A 42 mm shaft runs from a gearbox out to the track sprocket of a crawler. The part wanted encloses it and holds its outer bearing.

Measured outward from the gearbox's pad:

- The pad has a recess of 80 mm, 4 mm deep, to centre the part.
- Bearing: 35 × 72 × 17, its inner ring against a shaft shoulder at 168 mm. The shaft needs 0.5 mm of end float, which this part limits inward.
- Seal: 72 mm outside, from 188 to 196 mm.
- The 66 mm collar of the sprocket's hub begins at 200 mm.
- A frame plate at 122 to 132 mm has an open slot 91 mm wide, into which the part is lowered.
- Separate flanges, welded on, bolt it to the gearbox and to the frame plate.
- Load: 15 kN across the bearing.
- Mud outside. We need 400 a year.

The bearing's 72 mm seat and the frame's 91 mm slot leave a narrow choice of outside diameter. At 89 mm the wall round the bearing is 8.5 mm, and the tube still drops into the slot with 1 mm on each side.

I turn it from thick-walled S355 tube, which saves drilling out a solid bar and welds well to the flanges. A spigot of 79.96 mm enters the gearbox's recess and stops 0.5 mm short of its floor. The bore is 63 mm, well clear of the shaft, and opens to 72 mm for bearing and seal.

The step between the bores lies at 167.5 mm, 0.5 mm inside the shaft's shoulder. That is the end float. A 6207 wants a bore of 65 mm at most behind its outer ring; 66 mm would leave the step 0.5 mm too low all round. The step's edge is broken by 0.6 mm, so at 63 mm its flat begins at 64.2 mm, where a bore of 65 mm would begin it at 66.2 mm. The tube ends at 197 mm, just past the seal.

Bending is slight: 15 kN × 56 mm on 51,800 mm³ is 16 MPa.

CAD program (CadQuery, mm):

```python
"""Axle tube. z runs outward, and the gearbox's pad lies at z = 132. A spigot centres it in the gearbox. The seat for a 6207 and its seal leaves the shaft 0.5 of end float."""

import cadquery as cq

LEAD_IN = 0.6

BOSS_Y = 132
AXLE_SPIGOT = 80
AXLE_RECESS = 4

start = BOSS_Y - AXLE_RECESS + 0.5
shoulder = BOSS_Y + 0.5
end = 329
seat = 299.5

result = (
    cq.Workplane("XY", origin=(0, 0, start))
    .circle((AXLE_SPIGOT - 0.04) / 2)
    .extrude(shoulder - start)
    .union(cq.Workplane("XY", origin=(0, 0, shoulder)).circle(89 / 2).extrude(end - shoulder))
    .cut(cq.Workplane("XY", origin=(0, 0, start)).circle(63 / 2).extrude(end - start))
    .cut(cq.Workplane("XY", origin=(0, 0, seat)).circle(72 / 2).extrude(end - seat))
)

# past its lead-in the step is flat from 64.2; a 6207 allows 65
result = result.faces("|Z").faces(">Z[2]").edges(cq.selectors.RadiusNthSelector(0)).chamfer(LEAD_IN)
result = result.faces("|Z").faces(">Z[1]").edges(cq.selectors.RadiusNthSelector(-1)).chamfer(LEAD_IN)
result = result.faces("<Z or >Z").edges().chamfer(LEAD_IN)
```
